- A short axle that joins the lower rod of a monitor arm's parallelogram to a knuckle, one on each side at each end.
- Datum: the knuckle's side face. It has a reamed hole, 6 H7, in a cast aluminium cheek about 5.6 mm thick at its thinnest.
- The rod's plastic bush has an 8.06 mm bore and lies from 0.2 to 4.2 mm outside the datum. The rod's steel flange ends at 3.7 mm.
- The pin must stay in the knuckle, keep the rod on, and leave the bush free to turn.
- Load: 450 N across the pin, at the bush, swinging through about 80°.
- No access from inside the knuckle.
- Yearly need: 200,000, four in each of 50,000 arms.

With no access from inside, the pin is pushed in from outside and holds by its own fit. Its end is knurled to 6.1 mm and pressed 5.7 mm deep into the 6 mm hole, which uses about the full thickness of the cheek.

An 8 mm journal carries the bush. Its shoulder stops against the knuckle, so the press always ends at the same depth. At 4.3 mm long it leaves the 4 mm bush 0.3 mm of end play. The head, 12 mm across and 2 mm high, keeps the rod on.

The load sits about 2.2 mm from the knuckle: 450 N × 2.2 mm bends the 6 mm section by about 47 MPa, which plain cold-heading steel (C10C) takes without hardening.

At 200,000 a year, cold heading with a rolled knurl makes it without cutting. The end is bevelled to find the hole.

The model, in FreeCAD:

```python
"""Link pin. The knurled end passes clear through its bush, and is pressed in until the journal's shoulder meets the knuckle.
Z = 0 is the underside of the head, and Z points away from the knuckle, whose side face lies at Z = -4.3."""

import FreeCAD as App
import Part
from FreeCAD import Vector

LOWER_BUSH = (8, 10, 4, 15, 1)
KNUCKLE_W = 33
LOWER_W = 40.4
KNURL_GRIP = 0.1  # the pin measures so much more over the knurl than its reamed H7 seat
STUB_SEAT, STUB_L, STUB_HEAD = 6, 10, (12, 2)  # the knuckle's hole; the pin's length under its head; the head's diameter and height
STUB_D = STUB_SEAT + KNURL_GRIP
STUB_JOURNAL = (LOWER_W - KNUCKLE_W) / 2 + 0.6

r, journal, (head_d, head_h) = STUB_D / 2, LOWER_BUSH[0] / 2, STUB_HEAD

head = Part.makeCylinder(head_d / 2, head_h)
head = head.makeFillet(1, [e for e in head.Edges if e.BoundBox.ZMin > head_h / 2])

result = head.multiFuse([
    Part.makeCylinder(journal, STUB_JOURNAL, Vector(0, 0, -STUB_JOURNAL)),
    Part.makeCylinder(r, STUB_L - 0.6 - STUB_JOURNAL, Vector(0, 0, 0.6 - STUB_L)),
    Part.makeCone(r - 0.4, r, 0.6, Vector(0, 0, -STUB_L)),
]).removeSplitter()

Part.show(result)
```
